A cabinet door has a frame of aluminium profile that is assembled round its infill panel. The frame's groove is 2 mm wide and 6 mm deep; measured to the groove's floor, the space is 348 mm wide and 532 mm high. A quarter-turn lock goes through the panel 151 mm left of the centre and 50 mm below it, seen from outside. Its body is 22 mm in diameter with two upright flats 20 mm apart, and it must not turn when the key does. The panel keeps hands and dust away from mains parts and gets an occasional knock. Its earth wire goes on an M5 weld stud on the inside, 128 mm right of the centre and 210 mm below it, seen from outside. One door of this size per cabinet, 60 a year.

Steel sheet resists knocks and can be earthed. Powder and the frame's anodising insulate, so the earth goes through the stud: a bought part, not in the program below, welded on before coating and masked to stay bare. The groove sets the thickness: 1.52 mm DC01 with 0.07 mm of powder on each face comes to 1.66 mm, which slides into 2 mm without forcing.

I cut the panel to 346.8 × 530.8 mm, 1.2 mm less than the space each way, so that the frame's corners can close fully. Pushed hard to one side, it still sits 4.8 mm deep in the opposite groove.

The lock's hole is a 22.4 mm circle with flats 20.4 mm apart. The flats take the key's torque, so no extra pin or screw is needed. Laser cutting makes outline and hole in one go, and the panel stays flat because the frame stiffens its edges.

CAD program (build123d, mm):

```python
"""Side door panel."""

from build123d import *

PROFILE = 40
HALF = PROFILE / 2
CABINET_D = 480
FRAME_TOP = 734
LOW_RAIL_Z = 90
TOP_RAIL_Z = FRAME_TOP - HALF
SIDE_RAIL_L = CABINET_D - 2 * PROFILE
OPENING_H = TOP_RAIL_Z - LOW_RAIL_Z - PROFILE
SHEET = 1.52
DOOR_GAP, DOOR_BAR = 2, 30
DOOR_GROOVE = 6
DOOR_PANEL_PLAY = 1.2
DOOR_H = OPENING_H - 2 * DOOR_GAP
SIDE_DOOR_W = SIDE_RAIL_L - 2 * DOOR_GAP
DOOR_BOX = DOOR_BAR - DOOR_GROOVE
LOCK_X = 47
LOCK_Z = -50
LOCK_D = 22
LOCK_FLATS = 20


def lock_section(play=0):
    with BuildSketch() as section:
        Circle((LOCK_D + play) / 2)
        Rectangle(LOCK_FLATS + play, 2 * LOCK_D, mode=Mode.INTERSECT)
    return section.sketch


width = SIDE_DOOR_W

with BuildPart() as panel:
    with BuildSketch():
        Rectangle(width - 2 * DOOR_BOX - DOOR_PANEL_PLAY, DOOR_H - 2 * DOOR_BOX - DOOR_PANEL_PLAY)
        with Locations((LOCK_X - width / 2, LOCK_Z)):
            add(lock_section(0.4), mode=Mode.SUBTRACT)
    extrude(amount=-SHEET)

result = panel.part
```
